Users of a gait trainer stand in their shoes on two steel footplates. Each plate needs a surface that shoes grip. Positions are from the ankle axis and the heel's centreline.

- The plate's standing area ends 180 mm ahead. Its outer edge is 65 mm out; its inner edge runs from 65 mm at the heel to 83 mm near the toe.
- A heel rim stands on the plate: a half ring of 58 mm inner radius centred 17 mm behind the ankle axis, with a straight arm running 30 mm forward from each end. It can be moved back, never forward.
- The plate has 24 mm square holes under the foot, which must be covered.
- An M6 thread in the plate lies 138 mm ahead and 5 mm inward.
- Up to 1,200 N from one shoe, with scuffing at every step.
- Wet wiping daily.
- One left and one right per machine, 300 a year in all.

Shoes scuff it and it gets wiped wet, which suits EPDM matting. At 2 mm it adds almost nothing to the step up, and over holes only 24 mm wide it needs no more thickness to bear a shoe.

The outline is a sole, 238 mm long. It keeps 12 mm inside the plate's toe and side edges, where a shoe could catch and peel it. At the heel its radius is 53 mm, which leaves 5 mm to the rim's half ring. The inner edge widens toward the toe, so at the front end of the rim's inner arm only 0.75 mm is left. The tread must therefore be lined up with the rim in its foremost place before the glue takes. Its screw hole lets it shift by only 0.3 mm, so it is turned about the screw: 1 mm outward at the arm's front end makes the gap 1.7 mm and keeps the square holes covered.

It is flat with plain faces, so one die cuts both feet: the right one is the left one turned over. It is glued down, and a 6.6 mm hole near the toe takes one screw, which holds the end that shoes drag at most.

The model, in build123d:

```python
"""Tread, drawn as the left one.

Origin under the ankle axis, on the machine's middle: the heel's centreline is at x = 125, and ahead is -y.
"""

from math import acos, atan2, cos, hypot, pi, sin
from build123d import *

SHEET = 3.04
M6_CLEAR = 6.6
FOOT_X = 125
FOOT_INSIDE = 42
FOOT_OUTSIDE = 190
TOE_Y = -180
HEEL_R = 65
TOE_R = 55
RIM_R = 61
RIM_HEEL = 75
RIM_Y = RIM_HEEL + SHEET - RIM_R
TREAD_T, TREAD_INSET, TREAD_SCREW = 2, 12, (120, -138)


def polar(centre, r, angle):
    return centre[0] + r * cos(angle), centre[1] + r * sin(angle)


def normal(a, b):
    """Outward direction of the tangent from disc a to disc b. A disc is (x, y, r); r < 0 is a hollow, 0 a corner."""
    return atan2(b[1] - a[1], b[0] - a[0]) - acos((a[2] - b[2]) / hypot(b[0] - a[0], b[1] - a[1]))


def turn(disc, before, after):
    return (after - before) % (2 * pi) if disc[2] > 0 else -((before - after) % (2 * pi))


def track(discs, inset=0):
    """Tangents and arcs round the discs, anticlockwise, inset toward the left."""
    ways = [normal(a, b) for a, b in zip(discs, discs[1:])]
    edges = []
    for k, (a, b) in enumerate(zip(discs, discs[1:])):
        if k and a[2]:
            swing = turn(a, ways[k - 1], ways[k])
            edges.append(Edge.make_three_point_arc(*(polar(a, a[2] - inset, ways[k - 1] + swing * f) for f in (0, 0.5, 1))))
        edges.append(Edge.make_line(polar(a, a[2] - inset, ways[k]), polar(b, b[2] - inset, ways[k])))
    return edges


def contour(*discs):
    """The face that a belt round the discs encloses."""
    return Face(Wire(track([discs[-1], *discs, discs[0]])[1:]))


def pierce(d, *centres):
    with Locations(*centres):
        Hole(d / 2)


def sole(heel_y, inset):
    """Heel and inner toe corner of the footplate."""
    return (FOOT_X, heel_y, HEEL_R - inset), (FOOT_INSIDE + TOE_R, TOE_Y + TOE_R, TOE_R - inset)


TREAD_OUTLINE = [*sole(RIM_Y, TREAD_INSET), (FOOT_OUTSIDE - TREAD_INSET - 5, TOE_Y + TREAD_INSET + 5, 5)]

with BuildPart() as tread:
    extrude(contour(*TREAD_OUTLINE), amount=TREAD_T)
    pierce(M6_CLEAR, TREAD_SCREW)

result = tread.part
```
